A robot's shoulder gearbox needs a collar that holds its outer seal and sits under its mounting screws. Heights are from the face on which the gearbox's flange is seated.

- Gearbox: flange 147 mm across and 11 mm high; above it a body of 115 mm, up to 24 mm.
- Twelve M5 cap screws on a 132 mm circle, heads 8.5 mm across and 5 mm high, pass through this part and the flange. Friction under their clamping carries the joint's peak of 180 N m.
- Output hub: turns inside, 130 mm across from 21 mm up.
- Shaft seal 130 × 150 × 10 mm, pressed in; its outer side ends at 33 mm.
- A thin retaining plate lies on top, held by six M3 screws on a 157 mm circle, each midway between two of the M5 screws.
- The housing below is 164 mm across.
- Rain and dust outside. 50 a year.

Seal, hub and gearbox must share one axis, so the ring is turned from 6061 and takes its centre from the gearbox: a 147.06 mm recess, 10.8 mm deep, drops over the flange.

A 4 mm web lies on the flange, under the screw heads. To carry 180 N m with friction of 0.15, each screw must clamp with 180 / (0.066 × 0.15 × 12) = 1.5 kN, which is little for M5. But the web must surely press on the flange: if the recess were just as deep as the flange is high, a few hundredths too much depth would set the ring's foot on the housing first, and it would take the screws' force. So the foot stays 0.2 mm clear of the housing, with the recess held to 10.8 ± 0.05 mm; sealant in the gap under the foot keeps the rain out. The web's bore of 116 mm clears the gearbox's body by 0.5 mm.

Above the web a 145 mm bore leaves room for the heads, which end at 20 mm; the seal's 150 mm seat begins at 23. The step between the two stops the seal as it is pressed in.

The outside is 164 mm, flush with the housing. The 7 mm wall round the seal leaves 2 mm on each side of the M3 threads, so they must be drilled in a jig.

The part in FreeCAD (millimetres):

```python
"""Shoulder ring."""

import math
import FreeCAD as App
import Part
from FreeCAD import Vector

REDUCERS = {  # hollow strain-wave units: the flange seats on z = 0, the output looks up
    20: dict(od=95, flange=8, pcd=84, screw=3, body=74, depth=25.5, out_z=19, long=51.5, bore=21, shaft=26, out_d=62, out_pcd=46, outs=8, out_screw=4, in_d=34, in_pcd=27.5, in_screw=3),
    32: dict(od=147, flange=11, pcd=132, screw=5, body=115, depth=32.5, out_z=25, long=65.5, bore=36, shaft=44, out_d=97, out_pcd=72, outs=12, out_screw=5, in_d=54, in_pcd=45, in_screw=4)}
SHOULDER_RING_D = 164
RETAINER_PCD = 157
CLEAR = {3: 3.4, 4: 4.5, 5: 5.5, 6: 6.6, 8: 9}
DOWN = Vector(0, 0, -1)


def sin(degrees):
    return math.sin(math.radians(degrees))


def cos(degrees):
    return math.cos(math.radians(degrees))


def circle(pcd, count, z=0, start=0):
    """Places on a bolt circle."""
    angles = [start + 360 * k / count for k in range(count)]
    return [Vector(pcd / 2 * cos(a), pcd / 2 * sin(a), z) for a in angles]


def holes(d, depth, places):
    return [Part.makeCylinder(d / 2, depth, place, DOWN) for place in places]


def outline(points):
    """A face in the XZ plane through corners (x, z); a negative third number chamfers the corner."""
    corners = [Vector(p[0], 0, p[1]) for p in points]
    ends = []
    for k, p in enumerate(points):
        here, before, after = corners[k], corners[k - 1], corners[(k + 1) % len(corners)]
        if len(p) > 2:
            leg = -p[2]
            ends.append(here + (before - here).normalize() * leg)
            ends.append(here + (after - here).normalize() * leg)
        else:
            ends.append(here)
    return Part.Face(Part.makePolygon(ends + ends[:1]))


def turn(profile):
    """Revolves a profile of (diameter, z) about the z axis."""
    face = outline([(p[0] / 2, *p[1:]) for p in profile])
    return face.revolve(Vector(0, 0, 0), Vector(0, 0, 1), 360)


def reducer_screws(size, z):
    return circle(REDUCERS[size]["pcd"], 12, z)


FOOT_Z = 0.2  # the foot stays clear of the housing, so that the web clamps the flange; sealant fills the gap
SHOULDER_RING = [(147.06, FOOT_Z, -0.5), (SHOULDER_RING_D, FOOT_Z, -1), (SHOULDER_RING_D, 33, -0.5), (150, 33, -0.6), (150, 23), (145, 23), (145, 15), (116, 15), (116, 11), (147.06, 11)]
RETAINER_SCREWS = circle(RETAINER_PCD, 6, 33, 15)

ring = turn(SHOULDER_RING)
ring = ring.cut(holes(CLEAR[5], 4, reducer_screws(32, 15)))
ring = ring.cut(holes(3, 9, RETAINER_SCREWS))

result = ring
Part.show(result)
```
